Wheel body for a small robot car, sold with the car and as a spare. Z runs along the axle, outward from the wheel's inner face.
- Shaft: plastic, 5.4 mm round with flats 3.6 mm apart, from Z -5.4 to its end at Z 2.5. A groove 0.1 mm deep and 1.6 mm wide crosses each flat, 1.6 mm from the end.
- The gearbox face is at Z -6.5. Screw heads reach Z -1.1, at least 19 mm from the axle.
- Tyre: hollow rubber, 65 mm outside and 26 mm wide. Its two beads are 47.4 mm inside and 2.2 mm wide, with their outer faces 22.4 mm apart, and must be held by stretch alone.
- Loads: 2.1 N of weight, 1.6 N sideways at the tread, 0.118 N·m with the wheel driven against a stop.
- Push on and pull off by hand.
- 80,000 a year, cheap, and it should look like a car wheel.

The shaft ends only 2.5 mm inside the wheel, too little to hold it straight. So the hub's boss reaches back to Z -4, which gives 6.5 mm of socket and still clears the gearbox by 2.5 mm. The boss is 11.25 mm across, far inside the screw heads.

For hand fitting, the socket's walls clear the shaft by 0.05 mm a side and carry the torque. Four crush ribs, 5 mm long, do the gripping, and two barbs rest in the shaft's grooves. The grip still varies with moulding scatter, so the pull-off force is to be tested.

The tyre's beads sit on a diameter of 49.2 mm, which stretches them by 3.8%. Lips 52 mm across and 1.8 mm thick hold them on both sides.

The rim is moulded in ABS, with two slides for the tyre's channel. Five tapering spokes are hollow behind, with a 1 mm rib in each, so they have no thick lumps to sink. The dish, centre cap and five pips are there for looks.

CAD program (CadQuery, mm):

```python
"""Rim."""

import math
import cadquery as cq

WHEEL_OUT = 15.9  # from the gearbox's seam, where SHAFT_END starts too, to the wheel's inner face, which clears the screw heads by 1.1
HOLE_DRAFT = 0.6
RUN = 0.2
SEAT = 0.1
LEAD_IN = 0.3
SHAFT_D = 5.4
SHAFT_FLATS = 3.6
SHAFT_END = 18.4
CATCH_AT = 1.6
CATCH_L = 1.6
CATCH_RAMP = 0.4
CRUSH, CRUSH_W = 0.1, 0.25
BARB_H = 0.08  # on the rib of each flat, measured from the shaft's flat
WHEEL_W, LIP_R, LIP_T, BEAD_R, BARREL_R = 26, 26, 1.8, 24.6, 23.4
LIP_IN, LEDGE_Z, RING_R, RIM_WALL, RIM_DRAFT = 24.7, 25.1, 22.4, 1.3, 0.8
SPOKES, SPOKE_TIP, SPOKE_TAPER, SPOKE_T, SPOKE_SKIRT = 5, 5.8, 8, 3.6, 1.1
SPOKE_TOP = ((10.5, 25.8), (RING_R, 23.6))  # radius and height at the hub and at the rim
WINDOW_ROUND, SPOKE_EDGE = 7, 0.8
DISH_R, DISH_FLOOR_R, DISH_Z, CAP_D, CAP_Z = 8.8, 7.6, 21.6, 9.7, 24.6
PIP_AT, PIP_D, PIP_H = 6.4, 1.4, 1.4  # mock wheel nuts in the dish
BACK_LEDGE, BOSS_EDGE, BOSS_BLEND = 0.6, 0.6, 1  # the step inside the inner lip; the rounds at the boss's end and foot
BOSS_D, BOSS_OUT, RIB_T, RIB_Z = 11.25, 4, 1, (19.5, 16.5)  # the rib's edge at the boss and at the barrel
SOCKET_GRIP, CRUSH_RAMP, CORE_OUT = 5, 6, (4.8, 3.1)  # the crush ribs' length, the angle of their lead-in, and the core behind the socket


def slope(degrees):
    return math.tan(math.radians(degrees))


def ring(*points, rounds=()):
    """A body turned about Z from (radius, height) corners; rounds lists (corner, radius)."""
    profile = cq.Sketch().polygon([*points, points[0]])
    for corner, radius in rounds:
        profile = profile.reset().vertices(cq.NearestToPointSelector((*corner, 0))).fillet(radius)
    return cq.Workplane("XZ").placeSketch(profile.reset()).revolve(360, (0, 0, 0), (0, 1, 0))


def double_d(z, d, flats):
    """The outline of a round with two flats, at height z."""
    r, y = d / 2, flats / 2
    x = math.sqrt(r**2 - y**2)
    return (
        cq.Workplane("XY", origin=(0, 0, z))
        .moveTo(x, -y)
        .threePointArc((r, 0), (x, y))
        .lineTo(-x, y)
        .threePointArc((-r, 0), (-x, -y))
        .close()
    )


def catches(z, deep, wide):
    """What the two barbs add to a socket."""
    flat, half = SHAFT_FLATS / 2, CATCH_L / 2
    return (
        cq.Workplane("YZ")
        .polyline([(flat, z - half), (flat - deep, z - half + CATCH_RAMP), (flat - deep, z + half - CATCH_RAMP), (flat, z + half)])
        .close()
        .extrude(wide / 2, both=True)
        .mirror("XZ", union=True)
    )


def socket_section(z, grow):
    return double_d(z, SHAFT_D + grow, SHAFT_FLATS + grow)  # TT gearmotor shaft


def ribbed_socket(z, depth):
    """The walls clear the shaft and take its torque; a rib on each flat and each round side centres and grips it."""
    walls = socket_section(z, SEAT).extrude(depth)
    crests = socket_section(z, -CRUSH).extrude(depth)
    base = cq.Workplane("XY", origin=(0, 0, z))
    return (
        walls
        .cut(base.rect(2 * SHAFT_D, CRUSH_W).extrude(depth))
        .cut(base.rect(CRUSH_W, 2 * SHAFT_D).extrude(depth))
        .union(crests)
    )


def windows(grow):
    """The five openings between the spokes; grow widens them by the spokes' skirts."""
    pitch, flank = 360 / SPOKES, slope(SPOKE_TAPER)
    far = 2 * RING_R
    # the flank of the spoke on the X axis meets its neighbour's on the window's middle line
    half_at_axis = SPOKE_TIP / 2 - grow + RING_R * flank
    root_x = half_at_axis / (slope(pitch / 2) + flank)
    root = (root_x, root_x * slope(pitch / 2))
    tip_y = half_at_axis - far * flank
    c, s = math.cos(math.radians(pitch)), math.sin(math.radians(pitch))
    other_tip = (far * c + tip_y * s, far * s - tip_y * c)
    outline = cq.Sketch().polygon([root, (far, tip_y), other_tip, root]).vertices("<X").fillet(WINDOW_ROUND + grow).reset()
    window = (
        cq.Workplane("XY", origin=(0, 0, WHEEL_W))
        .placeSketch(outline)
        .extrude(-WHEEL_W / 2, taper=RIM_DRAFT if grow else -RIM_DRAFT)
    )
    return [window.rotate((0, 0, 0), (0, 0, 1), k * pitch) for k in range(SPOKES)]


lean = slope(RIM_DRAFT)
(hub_r, hub_z), (_, tip_z) = SPOKE_TOP
ring_z, dish_back, dish_out = tip_z - SPOKE_T, DISH_Z - RIM_WALL, DISH_R + RIM_WALL
ring_back = RING_R + SPOKE_T * lean
socket_z = SHAFT_END - WHEEL_OUT

# five channel spokes: a dished plate less the windows, rounded, and pocketed behind
pockets = ring((0, ring_z), (BEAD_R, ring_z), (BEAD_R, tip_z - RIM_WALL), (RING_R, tip_z - RIM_WALL), (hub_r, hub_z - RIM_WALL), (0, hub_z - RIM_WALL))
for window in windows(SPOKE_SKIRT):
    pockets = pockets.cut(window)

past = BARREL_R - RING_R
end_z = tip_z + past * (tip_z - hub_z) / (RING_R - hub_r)
spider = ring((dish_out - 0.5, hub_z - SPOKE_T), (hub_r, hub_z - SPOKE_T), (RING_R, ring_z), (BARREL_R, ring_z + past), (BARREL_R, end_z), (hub_r, hub_z), (dish_out - 0.5, hub_z))
for window in windows(0):
    spider = spider.cut(window)
spider = spider.faces("%CONE").faces(">Z").edges("not(%CIRCLE or %LINE)").fillet(SPOKE_EDGE)
spider = spider.cut(pockets)

rib = (
    cq.Workplane("XY", origin=(0, 0, RIB_Z[1]))
    .rect(BARREL_R + 0.3, RIB_T, centered=(False, True))
    .extrude(hub_z - RIB_Z[1], taper=-HOLE_DRAFT)
    .intersect(
        ring((BOSS_D / 2, RIB_Z[0]), (dish_out, RIB_Z[0]), (BARREL_R, RIB_Z[1]), (BEAD_R, RIB_Z[1]), (BEAD_R, tip_z - RIM_WALL / 2), (RING_R, tip_z - RIM_WALL / 2), (hub_r, hub_z - RIM_WALL / 2),
             (dish_out - 0.3, hub_z - RIM_WALL / 2), (DISH_FLOOR_R + RIM_WALL / 2, DISH_Z - RIM_WALL / 2), (BOSS_D / 2, DISH_Z - RIM_WALL / 2))
    )
)

# barrel, with a lip at each side for the tyre's beads
barrel = ring(
    (BARREL_R + ring_z * lean / 2, BACK_LEDGE), (LIP_IN, BACK_LEDGE), (LIP_IN + 0.1, 0), (LIP_R, 0), (LIP_R, LIP_T), (BEAD_R, LIP_T), (BEAD_R, WHEEL_W - LIP_T), (LIP_R, WHEEL_W - LIP_T), (LIP_R, WHEEL_W),
    (LIP_IN + 0.1, WHEEL_W), (LIP_IN, LEDGE_Z), (BARREL_R, LEDGE_Z), (RING_R, tip_z + 0.2), (ring_back, ring_z - 0.2), (BARREL_R - ring_z * lean / 2, ring_z - 0.2),
    rounds=(((LIP_R, 0), 0.5), ((LIP_R, WHEEL_W), 0.5)),
)
# hub: cap, dish and the long boss
hub = ring(
    (0, -BOSS_OUT), (BOSS_D / 2, -BOSS_OUT), (BOSS_D / 2 + (dish_back + BOSS_OUT) * lean, dish_back), (DISH_FLOOR_R + RIM_WALL, dish_back), (dish_out + 0.1, hub_z - RIM_WALL / 2),
    (dish_out + 0.1, hub_z), (DISH_R, hub_z), (DISH_FLOOR_R, DISH_Z), (CAP_D / 2 + 0.2, DISH_Z), (CAP_D / 2, CAP_Z), (0, CAP_Z),
    rounds=(((CAP_D / 2, CAP_Z), 0.6), ((DISH_R, hub_z), 0.6), ((DISH_FLOOR_R, DISH_Z), 2), ((BOSS_D / 2, -BOSS_OUT), BOSS_EDGE), ((BOSS_D / 2, dish_back), BOSS_BLEND)),
)
rim = barrel.union(hub).union(spider)
for k in range(SPOKES):
    rim = rim.union(rib.rotate((0, 0, 0), (0, 0, 1), k * 360 / SPOKES))
pips = (
    cq.Workplane("XY", origin=(0, 0, DISH_Z - 0.2))
    .polarArray(PIP_AT, 180 / SPOKES, 360, SPOKES)
    .circle(PIP_D / 2)
    .extrude(PIP_H + 0.2, taper=5)
)
rim = rim.union(pips)

# socket, lead-in and the core behind them
rim = (
    rim
    .cut(ribbed_socket(-BOSS_OUT, BOSS_OUT + socket_z))
    .cut(socket_section(-BOSS_OUT, RUN).extrude(BOSS_OUT + socket_z - SOCKET_GRIP, taper=CRUSH_RAMP))
    .cut(socket_section(-BOSS_OUT, 2 * LEAD_IN).extrude(3 * LEAD_IN, taper=30))
    .cut(double_d(socket_z, *CORE_OUT).extrude(CAP_Z - RIM_WALL - socket_z, taper=HOLE_DRAFT))
    .union(catches(socket_z - CATCH_AT, BARB_H, CRUSH_W))
)

result = rim
```
